Four posts join two plates into an open cage, which hangs under a robot's wrist and carries a brick gripper.

- The plates' facing sides are 265 mm apart. The posts stand at the corners of a 122 mm square, and the plates reach 17 mm beyond the posts' axes.
- Each plate is 8 mm thick and has a clearance hole for one M8 screw on each post's axis.
- An electronics panel inside the cage comes within 19 mm of the axes.
- Flat diagonal braces lie on the cage's outer sides. On one outer side a brace's screw sits 27 mm above a post's lower end; on the other, one sits 13 mm below its upper end. Both are M6, and their place must be adjustable.
- The brick and the gripper tip the cage with about 15 N m.
- Mortar splashes; 80 a year.

The load is small. Tipping puts 15 / 0.122 / 2 = 61 N along a post, so the fixings decide the shape, not the strength.

A 30 mm slotted profile has everything that the post needs. Its central port is tapped M8, 20 mm deep, at both ends; a 25 mm screw through the 8 mm plate uses 17 mm of that. Its outer slots take M6 slot nuts for the braces, so no cross holes are drilled and each brace can be shifted until it lies tight.

Half of 30 mm is 15 mm, which keeps the post inside the plate's edge and 4 mm off the panel. The profile comes anodised, and the only work is to saw it to 265 mm and tap it. Wet mortar is alkaline and eats anodising, so splashes must be wiped off with a wet cloth before they set; a hose would soak the electronics. All four posts should be sawn to one stop, since their length sets how parallel the plates are.

The part in CadQuery (millimetres):

```python
"""Cage post."""

import cadquery as cq

PITCH = {3: 0.5, 4: 0.7, 5: 0.8, 6: 1, 8: 1.25, 10: 1.5, 12: 1.75, 14: 2, 16: 1.5, 20: 1.5}  # coarse, but for M16 and M20, which are fine
SLOT8 = dict(size=30, opening=8.2, lip=2.1, room=16.6, side=5, deep=9, port=8)  # 30 series profile, M8 port
CAGE_POST_L = 265


def slotted(series, length):
    """A length of a slotted aluminium profile."""
    s = series
    half = s["size"] / 2
    floor = s["room"] / 2 - s["deep"] + s["side"]
    side = [(s["opening"] / 2, half + 1), (s["opening"] / 2, half - s["lip"]), (s["room"] / 2, half - s["lip"]), (s["room"] / 2, half - s["side"]), (floor, half - s["deep"])]
    slot = cq.Workplane("XY").polyline(side + [(-x, y) for x, y in side[::-1]]).close().extrude(length)
    profile = (
        cq.Workplane("XY")
        .box(s["size"], s["size"], length, centered=(True, True, False))
        .edges("|Z")
        .fillet(1.5)
    )
    for turn in (0, 90, 180, 270):
        profile = profile.cut(slot.rotate((0, 0, 0), (0, 0, 1), turn))
    port = cq.Workplane("XY").circle(round(s["port"] - PITCH[s["port"]], 1) / 2).extrude(length)
    return profile.cut(port)


post = slotted(SLOT8, CAGE_POST_L)
for end in ("<Z", ">Z"):
    post = post.faces(end).workplane(origin=(0, 0, 0)).hole(SLOT8["port"], 20)

result = post
```
